Design the port flange of a vacuum gauge tube. All heights are from its seal face. Below, it mates with a KF40 port to ISO 2861: outside Ø55, rim 3 mm high, 15° clamp taper, and a recess Ø41.2 × 2.5 for the centring ring. Above, it carries the gauge's stainless neck on the same axis. The neck has a Ø17.96 spigot that reaches down to 2.5 mm and a Ø19 shoulder at 7.8 mm. The joint must be helium-tight with no crevice open to the vacuum. Someone leaning on the gauge puts 150 N sideways at 133 mm, about 20 N·m at the seal face. It bakes at 80 °C. We need 3,000 a year.

The standard settles the outside, so what remains is the body between clamp and neck. I carry the 15° taper straight on until it meets the neck's Ø19 at 7.8 mm; one cut makes both clamp face and hub.

The bore is Ø18 right through. The spigot ends level with the recess floor, where a torch reaches it, so the weld lies on the vacuum side and closes the gap.

The web works hardest at the bore, where it is 5.3 mm thick. With the clamp bearing at about 24.6 mm radius, 20 N·m gives a peak of 20,000/(π × 24.6²) = 10.5 N/mm, and a radial strip alone would see 10.5 × (24.6/9) × 15.6 × 6/5.3² = 96 MPa. That is under half the yield of 304 stainless, which also welds to the neck.

It is turned from bar, with seal face, recess and bore in one chucking so that they run true. Both edges at the seal face are broken by 0.3 mm.

CAD program (OpenSCAD, mm):

```openscad
// Flange.

$fn = 96;

KF_D = 55;
KF_RIM = 3;
KF_TAPER = 15;
KF_RECESS_D = 41.2;
KF_RECESS = 2.5;
EDGE = 0.3;  // edge break and lead-in
NECK_D = 19;
SPIGOT_D = 18;
HUB_Z = KF_RIM + (KF_D - NECK_D) / 2 * tan(KF_TAPER);

module flange() {
    rotate_extrude()
        polygon([
            // takes the KF40 centring ring
            [SPIGOT_D / 2, KF_RECESS],
            [KF_RECESS_D / 2, KF_RECESS],
            [KF_RECESS_D / 2, EDGE],
            [KF_RECESS_D / 2 + EDGE, 0],
            // rim and tapered hub
            [KF_D / 2 - EDGE, 0],
            [KF_D / 2, EDGE],
            [KF_D / 2, KF_RIM],
            [NECK_D / 2, HUB_Z],
            [SPIGOT_D / 2, HUB_Z]
        ]);
}

flange();
```
